An outdoor electric actuator needs the lower half of its gearbox housing, 6,000 a year, to hold greased gears and take 11,350 N of pull from four M5 bolts into a mounting eye. With the screw axis at x = y = 0 and the joint with the cover at z = 0, the bolts pass through at x ±22, y ±30, a fifth M5 screw at x -102, y 0, and two 4 mm dowels stand at x -55, y ±29.3. The eye's 30 mm spigot leaves downward, and its flange, 40.3 mm across where it bears at z -36.05 and 45 mm above, with flats 41 mm apart, must neither turn nor leak; an 8 mm axle ends at x -44, an M16x1.5 plug faces the motor shaft at x -74, and a 61 mm gear turns on the screw axis. A nut 39 mm across clamps the eye from below and bears on the case at z -44.55.

The pull shapes this case: 11,350 / 4 = 2,840 N from each bolt must reach the flange through a 5 mm floor. A ring rib 8.5 mm high therefore surrounds the flange, and spokes 4.5 mm wide join it to the bolt posts. Flats 41.4 mm apart inside the ring keep the eye from turning.

The flange bears on a machined ring between 35.2 and 40.3 mm across: 11,350 / 302 mm² = 38 MPa. The 35.2 mm counterbore inside it takes the O-ring.

At 6,000 a year, die casting pays, since it forms ribs, posts and bolt holes in one shot. Zinc weighs more than die-cast aluminium but yields later. Side walls are 3 to 5 mm thick, with 1.2° of draft. The bolt holes are cored from both ends, 5.5 mm at mid-height and wider outward, which saves drilling 40 mm deep. Seat, spigot bore, axle hole and dowel holes are machined afterwards.

The part in CadQuery (millimetres):

```python
"""Gear case; z = 0 is the underside of its floor, and the joint with the cover lies at z = 40.55."""

import cadquery as cq
import math

MOTOR_X = -74
BOLTS = [(x, y) for x in (-22, 22) for y in (-30, 30)]
CLEAR = {4: 4.5, 5: 5.5}  # ISO 273 holes
GASKET_GAP = 0.45
DRAFT, SHORT_DRAFT, ROOT = 1.2, 3, 0.8
BOX_X, BOX_Y, BOX_CROWN, CROWN_Y, BOX_R, WALL = 28, 37, 38, 27, 34.4, 3.2
CASE_H, FLOOR, CASE_BOSS, BOLT_PAD = 41 - GASKET_GAP, 5, 4, 1
RIB_W = 4.5
RIB_H = 8.5
END_SCREW = (-102, 0)
END_SEAT = 23.5
DOWELS = [(-55, -29.3), (-55, 29.3)]
DOWEL_D = 4
DOWEL_DEPTH = 5.2
SPIGOT_D, RING_SEAT_D, RING_SEAT = 30, 35.2, 1.5  # seat of the 30 x 2 O-ring
SPOT_D, SPOT = 40.6, 0.5  # the eye's machined seat
PORT_D, PLUG_SEAT, PLUG_BOSS = 16, 3.5, 13  # M16x1.5 override port
M2, Z3, Z4 = 1, 29, 59
CLUSTER_X = -M2 * (Z3 + Z4) / 2
AXLE_D = 8
AXLE_DEPTH = 7.5
AXLE_WASHER = 1.2
CLUSTER_PLAY = 0.6
PINION_W = 15
WHEEL_W = 8
CLUSTER_L = PINION_W + WHEEL_W
EYE_L = 28.5
EYE_NUT_H = 5.5
EYE_NUT_D = 39
CASE_Z = EYE_L + EYE_NUT_H + CASE_BOSS
REAR_D = 45
REAR_FLATS = 41
COVER_Z = CASE_Z + CASE_H + GASKET_GAP
CLUSTER_Z = COVER_Z - AXLE_WASHER - CLUSTER_PLAY / 2 - CLUSTER_L
AXLE_BOSS = CLUSTER_Z - CLUSTER_PLAY / 2 - AXLE_WASHER - CASE_Z


def turned(points):
    """A piece turned about Z, from (diameter, height) points."""
    section = [(d / 2, z) for d, z in points]
    return cq.Workplane("XZ").polyline(section).close().revolve(360, (0, 0, 0), (0, 1, 0))


def rim(sketch):
    """The outer wire of a sketch."""
    return sketch.reset().faces().val().outerWire()


def rounded(width, height, radius):
    return cq.Sketch().rect(width, height).vertices().fillet(radius).reset()


def box_outline(corner=4):
    """The gearbox's outline: straight sides, a crowned end and the round motor end."""
    x, y = BOX_X - corner, BOX_Y - corner

    # the crown runs into the straight end with radius 5
    rise = BOX_CROWN - BOX_X
    crown_r = (rise**2 + CROWN_Y**2) / (2 * rise)
    crown_x = BOX_CROWN - crown_r
    run = BOX_X + 5 - crown_x
    end_y = math.sqrt((crown_r + 5) ** 2 - run**2)
    share = crown_r / (crown_r + 5)
    tip_x, tip_y = crown_x + run * share, end_y * share

    # the motor end runs into the corners with radius 1
    rise = BOX_R + 1 - y
    run = math.sqrt((corner + 1) ** 2 - rise**2)
    share = corner / (corner + 1)
    neck_x, neck_y = -x - run * share, y + rise * share

    outline = (
        cq.Workplane()
        .moveTo(MOTOR_X, -BOX_R)
        .lineTo(-x - run, -BOX_R)
        .tangentArcPoint((neck_x, -neck_y), relative=False)
        .tangentArcPoint((-x, -BOX_Y), relative=False)
        .lineTo(x, -BOX_Y)
        .tangentArcPoint((BOX_X, -y), relative=False)
        .lineTo(BOX_X, -end_y)
        .tangentArcPoint((tip_x, -tip_y), relative=False)
        .threePointArc((BOX_CROWN, 0), (tip_x, tip_y))
        .tangentArcPoint((BOX_X, end_y), relative=False)
        .lineTo(BOX_X, y)
        .tangentArcPoint((x, BOX_Y), relative=False)
        .lineTo(-x, BOX_Y)
        .tangentArcPoint((neck_x, neck_y), relative=False)
        .tangentArcPoint((-x - run, BOX_R), relative=False)
        .lineTo(MOTOR_X, BOX_R)
        .threePointArc((MOTOR_X - BOX_R, 0), (MOTOR_X, -BOX_R))
        .close()
        .val()
    )
    return cq.Sketch().face(outline)


def box_room(end_boss=(12, 12)):
    """Inside the gearbox walls at the joint."""
    r, motor_r = BOX_Y - WALL, BOX_R - WALL
    x = -math.sqrt(r**2 - motor_r**2)
    walls = (
        cq.Workplane()
        .moveTo(MOTOR_X, -motor_r)
        .lineTo(x, -motor_r)
        .threePointArc((r, 0), (x, motor_r))
        .lineTo(MOTOR_X, motor_r)
        .threePointArc((MOTOR_X - motor_r, 0), (MOTOR_X, -motor_r))
        .close()
        .val()
    )
    room = (
        cq.Sketch()
        .face(walls)
        .push(BOLTS)
        .circle(5.8, mode="s")
        .reset()
        .push(DOWELS)
        .circle(3.6, mode="s")
        .reset()
        .push([END_SCREW])
        .face(rim(rounded(*end_boss, 3.5)), mode="s")
        .reset()
        .clean()
    )
    wire = rim(room)
    for step in (-2.5, 4.5, -2):
        wire = wire.offset2D(step)[0]
    return cq.Sketch().face(wire)


def drafted(outline, start, end, angle=SHORT_DRAFT, edge=0):
    """A prism that narrows from height start to height end, where its edge is rounded; a number is a diameter."""
    if not isinstance(outline, cq.Sketch):
        outline = cq.Sketch().circle(outline / 2)
    prism = cq.Workplane("XY", origin=(0, 0, start)).placeSketch(outline).extrude(end - start, taper=angle)
    if edge:
        prism = prism.faces(">Z" if end > start else "<Z").edges().fillet(edge)
    return prism


def blind(d, depth):
    """A reamed hole, downward from z = 0."""
    core, end = round(d - 0.2, 1), depth + 0.6
    tip = end + core / 2 * math.tan(math.radians(20))
    return turned([(0, -tip), (core, -end), (core, -depth), (d, -depth), (d, 0), (0, 0)])


def roots(part, z):
    """The edges at which bosses stand on the faces at that height."""
    floors = part.faces("|Z").filter(lambda face: abs(face.Center().z - z) < 0.01).vals()
    return [edge for face in floors for wire in face.innerWires() for edge in wire.Edges()]


def case_casting():
    """The gear case as it leaves the die, without its cored holes."""
    r, y = REAR_D / 2 + 1, (REAR_FLATS + 0.4) / 2
    x = math.sqrt(r**2 - y**2)
    key = (
        cq.Workplane()
        .moveTo(x, -y)
        .threePointArc((r, 0), (x, y))
        .lineTo(-x, y)
        .threePointArc((-r, 0), (-x, -y))
        .close()
        .val()
    )
    socket = cq.Sketch().face(key).vertices().fillet(2).reset()  # keys the eye
    rib = cq.Sketch().face(rim(socket).offset2D(RIB_W)[0])

    case = drafted(box_outline(7.5), CASE_H, 0, DRAFT, 6)
    post = drafted(rounded(2 * (BOX_X - BOLTS[-1][0]), 2 * (BOX_Y - BOLTS[-1][1]), 4), CASE_H, -BOLT_PAD, DRAFT)
    for x, y in BOLTS:
        case = case.union(post.translate((x, y, 0)))
    case = case.union(turned([(0, -CASE_BOSS), (EYE_NUT_D, -CASE_BOSS), (54, 0), (0, 0)]))
    case = case.cut(drafted(box_room((17, 20)), CASE_H, FLOOR, DRAFT, 1.5))
    case = case.cut(drafted(rounded(21, 14, 2.5), 0, END_SEAT, DRAFT, ROOT).translate((END_SCREW[0] - 4, 0, 0)))

    case = case.union(drafted(16, FLOOR, AXLE_BOSS).translate((CLUSTER_X, 0, 0)))
    case = case.cut(drafted(12, 0, 2.5, 10, ROOT).translate((CLUSTER_X, 0, 0)))
    case = case.union(drafted(29, FLOOR, PLUG_BOSS, 10).translate((MOTOR_X, 0, 0)))
    case = case.cut(drafted(24, 0, PLUG_SEAT, 5, ROOT).translate((MOTOR_X, 0, 0)))

    case = case.union(drafted(rib, FLOOR, FLOOR + RIB_H))
    case = case.newObject(roots(case, FLOOR)).fillet(ROOT)
    case = case.cut(drafted(socket, FLOOR, FLOOR + RIB_H, -2))
    web = drafted(rounded(9, RIB_W, 1), FLOOR, FLOOR + RIB_H - 0.5).translate((29.5, 0, 0))
    for x, y in BOLTS:
        case = case.union(web.rotate((0, 0, 0), (0, 0, 1), math.degrees(math.atan2(y, x))))
    return case


def case_pins():
    """Pins for the cored holes: those from the joint, then those from the outside; the end screw's hole has only the first."""
    waist = CASE_H / 2
    inner = [drafted(CLEAR[5], waist, CASE_H, -1.3).translate((x, y, 0)) for x, y in BOLTS]
    outer = [drafted(CLEAR[5], waist, -BOLT_PAD, -1.3).translate((x, y, 0)) for x, y in BOLTS]
    return inner + [drafted(CLEAR[5], END_SEAT, CASE_H, -1.5).translate((*END_SCREW, 0))], outer


case = case_casting()
for pins in case_pins():
    for pin in pins:
        case = case.cut(pin)

seat = cq.Workplane("XY", origin=(0, 0, FLOOR))
case = (
    case.cut(seat.circle(SPIGOT_D / 2).extrude(-2 * (FLOOR + CASE_BOSS)))
    .cut(seat.circle(RING_SEAT_D / 2).extrude(-(SPOT + RING_SEAT)))
    .cut(seat.circle(SPOT_D / 2).extrude(-SPOT))
    .cut(cq.Workplane("XY").center(MOTOR_X, 0).circle(PORT_D / 2).extrude(CASE_H, both=True))
    .cut(blind(AXLE_D, AXLE_DEPTH).translate((CLUSTER_X, 0, AXLE_BOSS)))
)
for x, y in DOWELS:
    case = case.cut(blind(DOWEL_D, DOWEL_DEPTH).translate((x, y, CASE_H)))

result = case
```
